A push-button box hangs on the end rail of a cart's conveyor. The rail is a channel of 3 mm sheet whose flanges stick out 32 mm, measured over the web, towards the box.
- The box's flat back should lie level with the edges of those flanges.
- Four M5 studs come out of the web, two at one height and two 35 mm higher. They pass through the back of the box into nuts.
- Something has to bridge the hollow at each stud, so that the nuts can be tightened without bending the box's 1.5 mm back.
- A hand may strike the stop button with 150 N downwards, 63 mm out from the web.
- 400 pieces a year, indoors.

The hollow is 32 − 3 = 29 mm deep, and that is the length of the piece. It is a plain sleeve over the stud, so the nut's force runs through steel and the thin back stays flat.

The blow on the button makes 150 × 63 = 9.5 N m. Over 35 mm between the stud rows that is 270 N, at worst all on one lower sleeve. With 12 mm outside and a 5.5 mm bore it has 89 mm² of section, so stress is no issue. The diameter is there to give the sheet a broad seat and to stand square.

It is drilled and parted off free-cutting bar, then zinc plated.

CAD program (build123d, mm):

```python
"""Box spacer."""

from build123d import *

SHEET = 3
CLEAR = {3: 3.4, 4: 4.5, 5: 5.5, 6: 6.6, 8: 9}  # ISO 273 medium
RAIL_FLANGE = 32


def outline(points, radius=0):
    """A polygon with rounded corners."""
    twice_area = sum(a[0] * b[1] - a[1] * b[0] for a, b in zip(points, points[1:] + points[:1]))
    with BuildSketch() as s:
        Polygon(*(points if twice_area > 0 else points[::-1]), align=None)
        if radius:
            fillet(s.vertices(), radius)
    return s.sketch


def rounds(plane, points, d, start, end, mode=Mode.ADD):
    with Locations(plane.offset((start + end) / 2)), Locations(*points):
        Cylinder(d / 2, abs(end - start), mode=mode)


def holes(plane, points, d, reach=12):
    """Through holes in the wall that lies at the plane."""
    rounds(plane, points, d, -reach, reach, Mode.SUBTRACT)


def turn(points):
    """Revolves a half section of (radius, z) about z."""
    revolve(Plane.XZ * outline(points), Axis.Z)


def steps(start, *parts):
    """The half section of a stepped shaft from (diameter, end) pairs."""
    points = [(0, start)]
    for d, end in parts:
        points += [(d / 2, points[-1][1]), (d / 2, end)]
    return points + [(0, points[-1][1])]


O = [(0, 0)]
outside = 12
bore = CLEAR[5]
length = RAIL_FLANGE - SHEET

with BuildPart() as p:
    turn(steps(0, (outside, length)))
    holes(Plane.XY, O, bore, length)

result = p.part
```
